On top of a spraying drone's tank rides a battery of 152 x 195 x 75 mm and 4.1 kg, with 5 mm edge radii, and this part holds it. With x across, y to the rear and the aircraft's centre as datum, the pack's middle is at y = 7. It rests on 2 mm foam strips and is tied by two 25 mm straps, 2 mm thick, round pack and part at y = -22 and 36.

The tank's deck is 182 mm wide. Four M4 threaded collars stand 3.5 mm above it at x ±74, y = -99 and 113, and a vent 19 mm across rises at y = -136. The pack is changed many times a day, lifted slightly and pulled out forwards. It must stay put at 3 g fore and aft. 500 a year, wet with spray.

A flat plate with a few bends needs no tool, which suits 500 a year. I take 2 mm 5052-H32 because it bends without cracking and stands the wet, and anodise it.

The straps hold the pack down; four lips stop it sliding fore and aft. At 3 g the pack pushes with 121 N, 60 N on each of two lips. At the lip's tip that makes 60 × 13 = 780 N·mm on a section 16 x 2 mm, less its rounded edges, about 74 MPa. The lips stand 12 mm above the plate and the pack lies on 2 mm of foam, so a 10 mm lift frees it. The gap is 0.5 mm at each end.

The plate is 170 mm wide, within the deck. Strap slots lie just outside the pack's sides, and the straps pass underneath in the 3.5 mm that the collars leave. Slanted slots take out weight. A tapered tongue runs forward round the vent, with a 21 mm hole for it. Rim and slots need their edges broken, for straps and gloves. The model leaves those sharp; a note on the drawing has the flat blank brushed to 0.5 mm on both faces before it is bent. The pack is pulled across the lips many times a day, where a sharp square corner could cut into a cell, so their top corners are rounded to 3 mm and their edges to 0.5 mm.

The model, in CadQuery:

```python
"""Battery tray."""

import math

import cadquery as cq

M4_CLEAR = 4.5
TRAY_W, TRAY_FRONT, TRAY_REAR, TRAY_T = 170, -107, 121, 2
TONGUE_Y, TONGUE_ROOT, TONGUE_TIP = -162, 78, 34
LIP_XS, LIP_H, LIP_BEND, LIP_RELIEF = (46, 62), 12, 2, 2.5  # four lips stop the battery fore and aft
LIP_CORNER, EDGE_BREAK = 3, 0.5  # the battery is pulled across the lips; rim and slots, sharp here, are brushed to the same break
TRAY_SCREWS = [(x, y) for x in (-74, 74) for y in (-99, 113)]
VENT_Y = -136
VENT_D = 19
BATTERY_SIZE, BATTERY_Y = (152, 195, 75), 7
STRAP_YS = (-22, 36)
STRAP_W = 25


def both_sides(points):
    """Half an outline and its mirror image."""
    return points + [(-x, y) for x, y in reversed(points)]


LIP_ROOTS = [(side, BATTERY_Y + side * (BATTERY_SIZE[1] / 2 + 0.5 - LIP_BEND)) for side in (1, -1)]
LIP_X = sum(LIP_XS) / 2
LIP_W = LIP_XS[1] - LIP_XS[0]


def tray_outline():
    w = TRAY_W / 2
    points = both_sides([(TONGUE_TIP / 2, TONGUE_Y), (TONGUE_ROOT / 2, TRAY_FRONT), (w, TRAY_FRONT), (w, TRAY_REAR)])
    return cq.Workplane("XY").polyline(points).close().extrude(TRAY_T).edges("|Z").fillet(7)


def tray_plate():
    """The flat of the tray, less its lips."""
    plate = (
        tray_outline()
        .pushPoints(TRAY_SCREWS).circle(M4_CLEAR / 2).cutBlind(TRAY_T)
        .pushPoints([(0, VENT_Y)]).circle((VENT_D + 2) / 2).cutBlind(TRAY_T)
    )
    for side in (1, -1):
        plate = (
            plate
            .pushPoints([(side * (BATTERY_SIZE[0] / 2 + 1.5), y) for y in STRAP_YS])
            .slot2D(STRAP_W + 6, 4, 90).cutBlind(TRAY_T)
            .pushPoints([(side * 36, BATTERY_Y + 17 * k) for k in range(-4, 5)])
            .slot2D(52, 5, side * 35).cutBlind(TRAY_T)
            .pushPoints([(side * LIP_X, y + out * LIP_H) for out, y in LIP_ROOTS])
            .rect(LIP_W + 2 * LIP_RELIEF, 2 * LIP_H).cutBlind(TRAY_T)
        )
    return plate


outer = LIP_BEND + TRAY_T
c = math.sqrt(0.5)
lip = (
    cq.Workplane("YZ")
    .moveTo(0, 0)
    .threePointArc((outer * c, outer - outer * c), (outer, outer))
    .lineTo(outer, outer + LIP_H - LIP_BEND)
    .lineTo(LIP_BEND, outer + LIP_H - LIP_BEND)
    .lineTo(LIP_BEND, outer)
    .threePointArc((LIP_BEND * c, outer - LIP_BEND * c), (0, TRAY_T))
    .close()
    .extrude(LIP_W / 2, both=True)
    .edges("|Y").fillet(LIP_CORNER)
    .edges("|X and >Z").fillet(EDGE_BREAK)  # runs on round the corners and down the sides
)

tray = tray_plate()
for side in (1, -1):
    for out, y in LIP_ROOTS:
        tray = tray.union(lip.rotate((0, 0, 0), (0, 0, 1), 90 - 90 * out).translate((side * LIP_X, y, 0)))

result = tray
```
